A pool cleaner wears a large PP hoop that fends off ladders. This part carries the hoop on a tube socket of the body, and the owner must be able to push it on from the side and pull it off. The socket is 39 mm round, with two ribs of 44.6 mm that leave a 3.1 mm gap; the gap's lower side is the datum. A second tube runs parallel at 45 mm centres. On the side away from it, a key 3.2 mm thick stands on the socket, reaches 29 mm from the axis and ends 12.9 mm below the datum. The hoop's flat hub lies 12.6 mm above the datum, and has two lips whose outer faces are 63 mm apart. A ladder can twist the hoop round the socket with 2.1 N m. Sun and chlorine; 30,000 a year.

The hoop is PP, which cannot be cemented, so the collar is PP too and is welded to it. PP also flexes well enough for a snap fit. It is injection moulded along the socket's axis.

A plate 2.8 mm thick slides into the gap between the ribs, with 0.15 mm above and below, and so carries load along the tube. Its jaw is round for the 39 mm socket and narrows to 37.4 mm at two barbs, then flares as a lead-in. It opens toward the second tube.

A U-shaped band rises to the hoop's hub, with a wall of about 2.4 mm at the weld; the hoop's lips drop inside it. The weld is ultrasonic. A flat rim would meet the hub over the wall's whole 2.4 mm, and melt slowly and unevenly. So a pointed ridge 0.6 mm high runs along the middle of the rim, 0.8 mm wide at its foot and 0.1 mm at its crest, and melts into the joint. A skirt hangs 17 mm below the plate, with a notch that straddles the key over about 4 mm. At 24.7 mm from the axis, 2.1 N m makes 85 N there, or some 10 MPa on the skirt's edge. That is a place to test.

CAD program (FreeCAD, mm):

```python
"""Hoop collar. Snaps sideways between the ribs of the socket; the hoop is welded on its rim.

The z axis is the socket's axis and points to the hoop; x points away from the second tube.
z = 0 is the plate's underside, 0.15 mm above the datum. Stations are measured along the tube, and z = 0 is station 184.
"""

import math
import FreeCAD as App
import Part
from FreeCAD import Vector


def cos(degrees):
    return math.cos(math.radians(degrees))


def tan(degrees):
    return math.tan(math.radians(degrees))


DRAFT = 1
CORE_DRAFT = 0.6
SOCKET_R = 19.5
COLLAR_STATION = 184
COLLAR_PLATE = 2.8
LADDER_TO = 171
LADDER_THICK = 3.2
HOOP_TILT = 18
HOOP_PLATE = 4.4
HUB_STATION = 198.5
COLLAR_WALL, SKIRT_R, SKIRT_DEPTH, SKIRT_LEGS = 2.4, 26, 17, 11
BAND_R, BAND_X, BAND_LEGS = 34, 3, 24
BAND_TOP = HUB_STATION - HOOP_PLATE / 2 * cos(HOOP_TILT) - COLLAR_STATION
COLLAR_BARB = 0.8
WELD_RIDGE, WELD_RIDGE_WIDTH, WELD_RIDGE_FLANK = 0.6, 0.8, 30


def u_outline(radius, centre, legs, z=0):
    """Round toward +x about centre, with straight flanks back to x = -legs."""
    top, bottom = Vector(centre, radius, z), Vector(centre, -radius, z)
    back_top, back_bottom = Vector(-legs, radius, z), Vector(-legs, -radius, z)
    return Part.Wire([
        Part.LineSegment(top, back_top).toShape(),
        Part.LineSegment(back_top, back_bottom).toShape(),
        Part.LineSegment(back_bottom, bottom).toShape(),
        Part.Arc(bottom, Vector(centre + radius, 0, z), top).toShape(),
    ])


def u_prism(radius, centre, legs, height, taper, z=0):
    """A u_outline at z, drawn out by height; a positive taper narrows it."""
    inset = abs(height) * tan(taper)
    start = u_outline(radius, centre, legs, z)
    end = u_outline(radius - inset, centre, legs - inset, z + height)
    return Part.makeLoft([start, end], True, True)


def rectangle(x, length, width, z):
    """Closed rectangle centred on (x, 0)."""
    a, b = length / 2, width / 2
    return Part.makePolygon([
        Vector(x - a, -b, z), Vector(x + a, -b, z), Vector(x + a, b, z), Vector(x - a, b, z), Vector(x - a, -b, z),
    ])


band = u_prism(BAND_R + 0.2, BAND_X, BAND_LEGS, BAND_TOP, DRAFT)
band = band.cut(u_prism(BAND_R - COLLAR_WALL - 0.1, BAND_X, 2 * BAND_LEGS, BAND_TOP, -CORE_DRAFT, COLLAR_PLATE))
skirt = u_prism(SKIRT_R, 0, SKIRT_LEGS, -SKIRT_DEPTH, DRAFT)
skirt = skirt.cut(u_prism(SKIRT_R - COLLAR_WALL - 0.3, 0, 2 * BAND_LEGS, -SKIRT_DEPTH, -DRAFT))
collar = band.fuse(skirt).removeSplitter()

# The jaw: round, narrowing to two barbs, then opening as a lead-in
barb = SOCKET_R - COLLAR_BARB
grip = SOCKET_R + 0.05
behind = math.sqrt(grip**2 - barb**2)
lead_in = Part.Face(Part.makePolygon([
    Vector(-behind, barb, 0),
    Vector(-BAND_LEGS - 1, barb + 4, 0),
    Vector(-BAND_LEGS - 1, -barb - 4, 0),
    Vector(-behind, -barb, 0),
    Vector(-behind, barb, 0),
])).extrude(Vector(0, 0, COLLAR_PLATE))
jaw = Part.makeCylinder(grip, COLLAR_PLATE).fuse(lead_in).removeSplitter()
collar = collar.cut(jaw)

# Window in the step, and the notch for the body's lug
window = Part.makeCylinder(BAND_R - COLLAR_WALL - 0.6, COLLAR_PLATE, Vector(BAND_X, 0, 0))
window = window.cut(Part.makeCylinder(SKIRT_R + 0.8, COLLAR_PLATE))
window = window.common(Part.makeBox(2 * BAND_R, SKIRT_R, COLLAR_PLATE, Vector(0, -SKIRT_R / 2, 0)))
collar = collar.cut(window)
notch_top = LADDER_TO + 0.4 - COLLAR_STATION
spread = 2 * SKIRT_DEPTH * tan(DRAFT)
notch = Part.makeLoft([
    rectangle(SKIRT_R, 10, LADDER_THICK + 0.2, notch_top),
    rectangle(SKIRT_R, 10 + spread, LADDER_THICK + 0.2 + spread, notch_top - SKIRT_DEPTH),
], True, True)
collar = collar.cut(notch)

# A ridge along the middle of the band's rim melts in the weld, and lets the hub down to BAND_TOP
middle = BAND_R - COLLAR_WALL / 2
ridge = u_prism(middle + WELD_RIDGE_WIDTH / 2, BAND_X, BAND_LEGS - 1, WELD_RIDGE, WELD_RIDGE_FLANK, BAND_TOP)
ridge = ridge.cut(u_prism(middle - WELD_RIDGE_WIDTH / 2, BAND_X, 2 * BAND_LEGS, 2 * WELD_RIDGE, -WELD_RIDGE_FLANK, BAND_TOP))
collar = collar.fuse(ridge).removeSplitter()

result = collar
Part.show(result)
```
